We need 10,000 a year of a bracket for the lid switch in a bench centrifuge. It holds a microswitch beside the sprung plunger that works it.

The datum is midway between the switch's two mounting holes, on the face that lies against the bracket.

- Switch: case 6.4 mm thick, standing upright, with 2.35 mm holes 9.5 mm apart, one above the other. Its lever is 3.6 mm wide over the roller's ears, in the middle of the case's thickness. With the lid open, the ears reach 15.3 mm from the datum toward the plunger.
- Plunger: an upright 2.5 mm stem, 18.4 mm from the datum on the roller's side, in the middle of the switch's thickness. It slides 3.5 mm and needs a lower guide.
- The plunger's spring, 4 mm outside, stands 7 mm below the datum and presses with 1.9 N.
- A flat-sided bar on the plunger, 3 mm thick, spans 2 to 12.5 mm above the datum with the lid shut. It must not turn.
- Housing: two bosses point down, 10.8 mm behind the datum face and ending 1 mm above the datum. One is 1 mm toward the plunger, one 10 mm away from it. Pilots suit 2.9 mm screws.

What matters is the distance from the switch's roller to the plunger's cam, so one ABS moulding locates both. The switch lies against a 2 mm plate. At the plate's lower edge a foot reaches out 6.4 mm, with a 2.8 mm hole that guides the stem with 0.15 mm of play a side. The spring stands on this foot.

Higher up, a small block 1.5 mm high ends 0.2 mm from the plunger's bar. Its flat face stops the bar from turning either way. The lever limits its length: the near ear runs 1.4 mm from the plate, so it would overlap by 0.1 mm a block that began 14.4 mm from the datum. The ear could catch there over the last 3° of its swing and keep the switch from releasing when the lid opens. The block therefore begins 16 mm from the datum, 0.7 mm beyond the ears' reach; it still backs the bar on both sides of the stem.

Behind the plate, two posts deepen the switch's screw holes to 7 mm. Screws 13 mm long pass the 6.4 mm case and bite over the remaining 6.6 mm.

A shelf behind the plate, 19 mm wide, lies under the housing's two bosses and has 3.2 mm holes. These holes and the stem's guide all run upright, so a single slide forms the three of them in the injection mould.

The model, in FreeCAD:

```python
"""Switch holder."""

import math
import FreeCAD as App
import Part
from FreeCAD import Vector

WALL = 2
BOSS_Z = 36
FRAME_T = 2.2
PLUNGER_D = 2.5
BAR_T = 3
SWITCH_Y = 18.4
SWITCH_Z = 35
HOLDER_H, HOLDER_OUT, HOLDER_SCREWS = 18, 10.8, (1, -10)
MICRO_T = 6.4  # case thickness
MICRO_PITCH = 9.5  # between the mounting holes


def tan(degrees):
    return math.tan(math.radians(degrees))


def polygon(*points):
    """A closed wire through the points."""
    return Part.makePolygon([Vector(*p) for p in points + points[:1]])


def post(d, z0, z1, draft=0.5):
    """A round post or core pin, d across at z0, that narrows toward z1."""
    r, height = d / 2, abs(z1 - z0)
    return Part.makeCone(r, r - height * tan(draft), height, Vector(0, 0, z0), Vector(0, 0, z1 - z0))


def rib(w, t, z0, z1, draft=0.5):
    """A rectangular rib, w by t at z0, that narrows toward z1."""
    less = 2 * abs(z1 - z0) * tan(draft)
    sections = []
    for x, y, z in ((w / 2, t / 2, z0), ((w - less) / 2, (t - less) / 2, z1)):
        sections.append(polygon((-x, -y, z), (x, -y, z), (x, y, z), (-x, y, z)))
    return Part.makeLoft(sections, True, True)


def holder_holes():
    """Upright holes for the holder's two screws and the plunger's stem."""
    up = Vector(-1, 0, 0)
    holes = [Part.makeCylinder(1.6, 40, Vector(BOSS_Z - SWITCH_Z + 0.5, y, -HOLDER_OUT), up) for y in HOLDER_SCREWS]
    stem = Vector(WALL + 0.5 - HOLDER_H / 2, SWITCH_Y, MICRO_T / 2)
    holes.append(Part.makeCylinder(PLUNGER_D / 2 + 0.15, 40, stem, up))
    return holes


def make_switch_holder():
    """Sets the switch off from the plunger, whose stem slides through its foot and whose spring stands on it; x points up."""
    inner, outer, half = HOLDER_SCREWS[1] - 4.5, SWITCH_Y + 3, HOLDER_H / 2 + 0.5
    outline = polygon((-half, inner, 0), (half, inner, 0), (half, outer - 1, 0), (-half, outer, 0))
    plate = Part.Face(outline).extrude(Vector(0, 0, -WALL))

    foot = rib(WALL, 5.6, 0, MICRO_T).translated(Vector((WALL - HOLDER_H) / 2, SWITCH_Y, 0))
    # keeps the plunger from turning, and begins beyond the reach of the lever's ears
    guide = Part.makeBox(1.6, 4.4, (MICRO_T - BAR_T) / 2 - 0.2, Vector(HOLDER_H / 2 - 1 - 1.6 / 2, SWITCH_Y - 2.4, 0))
    tongue = rib(FRAME_T + 0.15, 19, -WALL, -HOLDER_OUT - 4)
    tongue.translate(Vector(BOSS_Z - SWITCH_Z - FRAME_T / 2, sum(HOLDER_SCREWS) / 2, 0))

    added, holes = [foot, guide, tongue], holder_holes()
    for x in (-MICRO_PITCH / 2, MICRO_PITCH / 2):
        added.append(post(4.6, -WALL, -7).translated(Vector(x, 0, 0)))
        holes.append(Part.makeCylinder(0.9, 16, Vector(x, 0, -8)))

    return plate.multiFuse(added).removeSplitter().cut(holes)


result = make_switch_holder()
Part.show(result)
```
